The base carries a 24 kg robot arm on a bench and lets its supply cable in. Heights count from the bench; x points to the cable.

- Bench: four M8 bolts on a 148 mm circle at 45° to x; two 6 mm dowels at x = -10, y = ±73.
- First joint: its flange seats at 47.5 mm height, centred by a Ø109.9 rim. Ten M4 screws evenly spaced on Ø98, the nearest two 18° to either side of x, reach 7.7 mm below that face. A Ø87 spigot reaches 4.5 mm below it, with a slot facing x for an M3 locating screw, 3 mm below the face.
- A seal lands on a Ø115 rim at 51 mm height.
- Cable connector: M20 x 1.5 thread, 9 mm long, body Ø35, leads going inside.
- An M4 earth screw inside.
- Loads: 207 N·m peak, twisting or tilting.
- Sealed to IP54 from above; 2,000 a year.
- Everything inside a 230 mm circle.

Nearly every interface is round and on one axis, so I turn the base from 6061 and mill only the foot's top, round the boss and the connector's block. It is anodised black, but that layer insulates: with the earth screw's thread and seat coated too, the base has no sure earth. So I have the thread and a Ø10 patch of floor round it masked before anodising, and the earth wire's ring is clamped on bare metal.

The foot is Ø170 and 22 mm thick, which leaves 6.5 mm outside the bolt holes. A Ø120 boss rises from it. Its Ø88 hollow clears the spigot by 0.5 mm all round and leaves 3 mm inside the M4 threads.

The connector's Ø35 body has to clear the bench, so its axis lies 19 mm up, with 1.5 mm to spare. Its thread then reaches 29 mm, above the foot, so a block 38 mm wide and 40 mm high stands there. A smaller hole leads on into the hollow.

The hollow's floor is 9 mm thick. The earth thread is blind and leaves about 1.2 mm under its drill point, so nothing leaks through.

The model, in FreeCAD:

```python
"""Base."""

import math
import FreeCAD as App
import Part
from FreeCAD import Vector

SHOULDER_HEIGHT = 122
PITCH = {2: 0.4, 3: 0.5, 4: 0.7, 6: 1}
DRILL_POINT = 140
LEAD_IN = 0.5
SEAM = 5  # gap between two modules, through which a spanner reaches the coupling screws
SLOT_DEEP = 1.5
LOCATOR_BELOW, LOCATOR_LENGTH, LOCATOR_SINK = 3, 12, 4.5


class Size:
    """One size of joint module. z runs along the joint's axis toward the cap, x along the branch."""

    def __init__(self, neck, rim, recess, pilot, screw, screws, screw_circle, thread, spigot):
        self.neck = neck
        self.rim = rim
        self.recess = recess
        self.pilot = pilot
        self.screw = screw
        self.screws = screws
        self.screw_circle = screw_circle
        self.thread = thread
        self.spigot = spigot
        self.face = self.rim - SEAM - self.recess  # the output's coupling face


LARGE = Size(
    neck=57.5, rim=-66,
    # coupling
    recess=3.5, pilot=55, screw=4, screws=10, screw_circle=49, thread=9, spigot=43.5)
BASE_D, BASE_THICK, BASE_BOSS, BASE_BOSS_TOP = 170, 22, 120, 49
BASE_BOLT, BASE_CIRCLE = 9, 148
BASE_DOWEL, BASE_DOWELS = 6, ((-10, 73), (-10, -73))
BASE_SEAT = SHOULDER_HEIGHT + LARGE.face
BASE_FLOOR = 9
EARTH_AT = (0, 20)
EARTH_THREAD = 6
BLOCK_WIDE, BLOCK_TOP, BLOCK_FACE, BLOCK_FILLET, BLOCK_BEVEL = 38, 40, 82.5, 11, 2
BEVEL_END, BEVEL_TIP = 64.5, 1  # the side bevels run out in the cutter's cone short of the boss
INLET_AT, INLET_THREAD, INLET_PITCH, INLET_DEEP = 19, 20, 1.5, 12

X, Z = Vector(1, 0, 0), Vector(0, 0, 1)


def polar(r, angle):
    return r * math.cos(math.radians(angle)), r * math.sin(math.radians(angle))


def spaced(count):
    """Evenly spaced angles that straddle the x axis."""
    return [(k + 0.5) * 360 / count for k in range(count)]


def circle_of(r, count):
    return [polar(r, a) for a in spaced(count)]


def lean(length, angle):
    return length * math.tan(math.radians(angle))


def section(points):
    """A half section (radius, z), to revolve about z."""
    return Part.Face(Part.makePolygon([Vector(r, 0, z) for r, z in [*points, points[0]]]))


def drilled_depth(d, deep):
    return deep + 1.5 * PITCH[d] + 0.1


def tapped_hole(d, deep):
    """The room of a blind thread, down from z = 0, with the tap drill's run-out and point."""
    core, end = (d - PITCH[d]) / 2, drilled_depth(d, deep)
    half = section([(0, 0), (d / 2, 0), (d / 2, -deep), (core, -deep), (core, -end), (0, -end - lean(core, 90 - DRILL_POINT / 2))])
    return half.revolve(Vector(0, 0, 0), Z, 360)


def recess_outline(s):
    return [(s.pilot + LEAD_IN, s.recess), (s.pilot, s.recess - LEAD_IN), (s.pilot, 0)]


def locator_top(s):
    """Radius at which the locating screw's thread begins, under its spot face."""
    return min(s.spigot - SLOT_DEEP + LOCATOR_LENGTH, s.neck - LEAD_IN)


def socket_holes(s):
    """What is drilled into a coupling's socket: ring of threads and the locating screw's hole."""
    hole = tapped_hole(s.screw, s.thread)
    holes = [hole.translated(Vector(x, y, 0)) for x, y in circle_of(s.screw_circle, s.screws)]
    holes.append(Part.makeCylinder(3 / 2, s.neck - s.spigot + 1, Vector(s.spigot - 1, 0, -LOCATOR_BELOW), X))
    holes.append(Part.makeCylinder(LOCATOR_SINK / 2, s.neck - locator_top(s) + 3, Vector(locator_top(s), 0, -LOCATOR_BELOW), X))
    return holes


def turned(outline):
    outside, inside = outline
    return section([*outside, *inside[::-1]])


def base_outline():
    top, hollow = BASE_SEAT + LARGE.recess, LARGE.spigot + 0.5
    outside = [(BASE_D / 2 - 1, 0), (BASE_D / 2, 1), (BASE_D / 2, BLOCK_TOP), (BASE_BOSS / 2, BLOCK_TOP), (BASE_BOSS / 2, BASE_BOSS_TOP - 1), (BASE_BOSS / 2 - 1, BASE_BOSS_TOP),
               (LARGE.neck, BASE_BOSS_TOP), (LARGE.neck, top)]
    inside = [(0, 0), (0, BASE_FLOOR), (hollow, BASE_FLOOR), (hollow, BASE_SEAT), *[(r, BASE_SEAT + z) for r, z in recess_outline(LARGE)[::-1]]]
    return outside, inside


def base_island():
    """The boss and the connector block, seen from above."""
    r, side = BASE_BOSS / 2, BLOCK_WIDE / 2
    # centre of the fillet between boss and block
    cy = side + BLOCK_FILLET
    cx = math.sqrt((r + BLOCK_FILLET) ** 2 - cy ** 2)
    angle = math.degrees(math.atan2(cy, cx))
    on_boss = polar(r, angle)
    dx, dy = polar(BLOCK_FILLET, 225 + angle / 2)
    middle = (cx + dx, cy + dy)

    def left(p):
        return Vector(p[0], p[1], BASE_THICK)

    def right(p):
        return Vector(p[0], -p[1], BASE_THICK)

    on_block, corner = (cx, side), (BASE_D, side)
    curves = [
        Part.Arc(right(on_boss), Vector(-r, 0, BASE_THICK), left(on_boss)),
        Part.Arc(left(on_boss), left(middle), left(on_block)),
        Part.LineSegment(left(on_block), left(corner)),
        Part.LineSegment(left(corner), right(corner)),
        Part.LineSegment(right(corner), right(on_block)),
        Part.Arc(right(on_block), right(middle), right(on_boss)),
    ]
    return Part.Face(Part.Wire([c.toShape() for c in curves]))


def block_bevels():
    """What is bevelled off the connector block's three upper edges."""
    deep, side = BLOCK_BEVEL + BEVEL_TIP, BLOCK_WIDE / 2 + BEVEL_TIP
    vee = [(0, BLOCK_TOP - deep), (deep + 1, BLOCK_TOP + 1), (-deep - 1, BLOCK_TOP + 1), (0, BLOCK_TOP - deep)]
    front = Part.Face(Part.makePolygon([Vector(BLOCK_FACE + BEVEL_TIP + u, -BLOCK_WIDE, z) for u, z in vee]))
    bevels = []
    for y in (side, -side):
        profile = Part.Face(Part.makePolygon([Vector(BEVEL_END, y + u, z) for u, z in vee]))
        bevels.append(profile.extrude(Vector(BLOCK_FACE - BEVEL_END, 0, 0)))
        tip = Vector(BEVEL_END, y, BLOCK_TOP - deep)
        run_out = Part.makeCone(0, deep + 1, deep + 1, tip, Z, 180)  # the half toward the boss
        run_out.rotate(tip, Z, 90)
        bevels.append(run_out)
    return front.extrude(Vector(0, 2 * BLOCK_WIDE, 0)).multiFuse(bevels).removeSplitter()


base = turned(base_outline()).revolve(Vector(0, 0, 0), Z, 360)
height = BLOCK_TOP - BASE_THICK
around = Part.makeCylinder(BASE_D / 2 + 5, height, Vector(0, 0, BASE_THICK))
base = base.cut(around.cut(base_island().extrude(Vector(0, 0, height)))).removeSplitter()
base = base.cut(Part.makeBox(BASE_D, 2 * BASE_D, BLOCK_TOP + 2, Vector(BLOCK_FACE, -BASE_D, -1)))
base = base.cut(block_bevels())

holes = [hole.translated(Vector(0, 0, BASE_SEAT)) for hole in socket_holes(LARGE)]
for x, y in circle_of(BASE_CIRCLE / 2, 4):
    holes.append(Part.makeCylinder(BASE_BOLT / 2, BASE_THICK + 2, Vector(x, y, -1)))
for x, y in BASE_DOWELS:
    holes.append(Part.makeCylinder(BASE_DOWEL / 2, BASE_THICK + 2, Vector(x, y, -1)))
# thread and a 10 mm patch of floor round it are masked before anodising, for the earth
holes.append(tapped_hole(4, EARTH_THREAD).translated(Vector(EARTH_AT[0], EARTH_AT[1], BASE_FLOOR)))
inlet = Vector(BLOCK_FACE, 0, INLET_AT)
holes.append(Part.makeCylinder(INLET_THREAD / 2, INLET_DEEP, inlet, -X))
holes.append(Part.makeCylinder((INLET_THREAD - INLET_PITCH) / 2, BLOCK_FACE - LARGE.spigot + 4, inlet, -X))
for hole in holes:
    base = base.cut(hole)

result = base.removeSplitter()
Part.show(result)
```
